Design the block that ties a lift's guide carriage to its screw nut and holds the plate with the lifting fork. The datum is the screw's axis, at the guide block's mid-height. The guide block's face is at x = −2 mm, centred on y = 42, 27 mm wide, with M3 threads on 20 × 20. The fork's plate lies at x = 12, and its screws pass through to those threads. It needs two 3 mm dowels, at y = 42 and 13, z = 8. The nut has a 10.2 mm sleeve, 11.5 mm long, and a flange with four M3 screws on a 16 mm circle. A fixed column stands at x = −13. At x = −9.5, y = 15, a 3 mm pin must reach 24 mm above and below the datum for the end sensors. The fork can load it with 90 N vertically at y = 223. We build 40 a year.

The fork's 90 N acts 223 mm from the screw that pushes against it, a moment of 20 N m, so the guide block must take that and the nut must only push. The carrier is therefore a solid 6061 block, 28 mm high, clamped between plate and guide block by the same four through screws.

A shoulder at y = 28.5 lies against the guide block's side and squares the part to the rail. Two dowels, pressed 5 mm deep, do the same for the plate. The nut's bore is 10.6 mm, 0.4 mm over the sleeve, so that the nut can be aligned to the screw before it is clamped and doesn't fight the guide.

The side near the column stops 0.7 mm short of it. Each end has a reamed hole 6 mm deep for a 16 mm flag pin, which leaves 10 mm standing out. The block is milled along the nut's axis, and a further set-up finishes the guide's seat and shoulder.

The model, in CadQuery:

```python
"""Carrier. Joins the lift's guide block and nut. Its shoulder lies against the block's datum side, and two dowels locate the fork's plate, here called the saddle.
The brief's datum lies at x = -18, y = -61, z = 6"""

import math
import cadquery as cq

UP = (0, 0, 1)
DOWN = (0, 0, -1)
RIGHT = (1, 0, 0)


def polar(radius, angle):
    return (radius * math.cos(math.radians(angle)), radius * math.sin(math.radians(angle)))


def bolt_circle(radius, count, first):
    return [polar(radius, first + 360 * k / count) for k in range(count)]


PITCH = {2: 0.4, 2.5: 0.45, 3: 0.5, 4: 0.7, 5: 0.8, 6: 1, 8: 1}
TAP_DRILL = {2: 1.6, 2.5: 2.05, 3: 2.5, 4: 3.3, 8: 7}
CLEARANCE = {2: 2.4, 2.5: 2.9, 3: 3.4, 4: 4.5, 5: 5.5}
THREAD = 7.5
PIN_DEPTH = 6
LEAD_IN = 0.4
REAM_SPARE = 0.6
TIGHT = 0.03
DOWEL_D, DOWEL_GRIP = 3, 5  # the plate's dowels, and how deep they are pressed in
TOWER_HALF = 42
COVER_WALL = 2
COLUMN_OUT = COVER_WALL - TOWER_HALF
COLUMN_T = 9
COLUMN_IN = COLUMN_OUT + COLUMN_T
MGN12 = dict(width=12, high=8, pitch=25, sunk=4.5, block=(27, 45.4), over=13, gap=3, holes=(20, 20), thread=3.5)  # long block H, static moment 36 N m
LIFT_RAIL_Y = -19
RAIL_SEAT = 2
BLOCK_Z = 6
LIFT_RAIL_X = COLUMN_IN - RAIL_SEAT
SCREW_X = -18
SCREW_Y = -61
BLOCK_FACE = LIFT_RAIL_X + MGN12["over"]
CARRIER_H = 28
FLAG_X = -27.5
FLAG_Y = -46
BLOCK_SCREWS = [(y, z) for y in (LIFT_RAIL_Y - 10, LIFT_RAIL_Y + 10) for z in (BLOCK_Z - 10, BLOCK_Z + 10)]
SADDLE_DOWELS = [(LIFT_RAIL_Y, 14), (-48, 14)]
NUT_BORE = 10.6
LIFT_NUT_SCREWS = [(SCREW_X + x, SCREW_Y + y, BLOCK_Z - CARRIER_H / 2) for x, y in bolt_circle(8, 4, 45)]
FLAG_D = 3
SADDLE_X = -6


def holes(shape, way, points):
    """A hole of this shape, to be cut, at each point of the face that looks this way."""
    profile = [(0, 0), *shape]
    if shape[-1][0]:
        profile.append((0, shape[-1][1]))
    tool = cq.Workplane("XZ").polyline(profile).close().revolve(360, (0, 0, 0), (0, 1, 0)).val()
    return cq.Workplane().newObject([tool.moved(cq.Location(cq.Plane(point, normal=way))) for point in points])


def plain(diameter, depth):
    return [(diameter / 2, 0), (diameter / 2, -depth)]


def drill_point(diameter, depth):
    return [(diameter / 2, -depth), (0, -depth - diameter / 2 / math.tan(math.radians(59)))]


def drilled_depth(size, depth):
    return depth + 3 * PITCH[size]


def tapped(size, depth):
    return plain(size, depth) + [(TAP_DRILL[size] / 2, -depth)] + drill_point(TAP_DRILL[size], drilled_depth(size, depth))


def reamed(diameter, depth):
    """Blind, with a lead-in."""
    pilot = round(diameter - 0.2, 1)
    return seat(diameter, depth) + [(pilot / 2, -depth)] + drill_point(pilot, depth + REAM_SPARE)


def seat(diameter, depth):
    """Through, with a lead-in."""
    return [(diameter / 2 + LEAD_IN, 0), (diameter / 2, -LEAD_IN), (diameter / 2, -depth)]


CARRIER_LOW, CARRIER_HIGH, CARRIER_SHOULDER = BLOCK_Z - CARRIER_H / 2, BLOCK_Z + CARRIER_H / 2, LIFT_RAIL_Y - MGN12["block"][0] / 2

cheek, rear, front = COLUMN_IN + 0.7, LIFT_RAIL_Y + 14, SCREW_Y - 12
carrier = (
    cq.Workplane("XY", origin=(0, 0, CARRIER_LOW))
    .polyline([(SADDLE_X, rear), (BLOCK_FACE, rear), (BLOCK_FACE, CARRIER_SHOULDER), (cheek, CARRIER_SHOULDER), (cheek, front), (SADDLE_X, front)])
    .close()
    .extrude(CARRIER_H)
)
carrier = carrier.edges("|Z and <Y").fillet(4)
carrier = carrier.edges(cq.selectors.NearestToPointSelector((cheek, CARRIER_SHOULDER, BLOCK_Z))).fillet(1)
carrier = (
    carrier
    .cut(holes(seat(NUT_BORE, CARRIER_H), DOWN, [(SCREW_X, SCREW_Y, CARRIER_LOW)]))
    .cut(holes(tapped(3, THREAD), DOWN, LIFT_NUT_SCREWS))
    .cut(holes(reamed(FLAG_D - TIGHT, PIN_DEPTH), DOWN, [(FLAG_X, FLAG_Y, CARRIER_LOW)]))
    .cut(holes(reamed(FLAG_D - TIGHT, PIN_DEPTH), UP, [(FLAG_X, FLAG_Y, CARRIER_HIGH)]))
    .copyWorkplane(cq.Workplane("YZ", origin=(SADDLE_X, 0, 0)))
    .pushPoints(BLOCK_SCREWS)
    .hole(CLEARANCE[3], SADDLE_X - BLOCK_FACE)
    .cut(holes(reamed(DOWEL_D - TIGHT, DOWEL_GRIP), RIGHT, [(SADDLE_X, y, z) for y, z in SADDLE_DOWELS]))
)

result = carrier
```
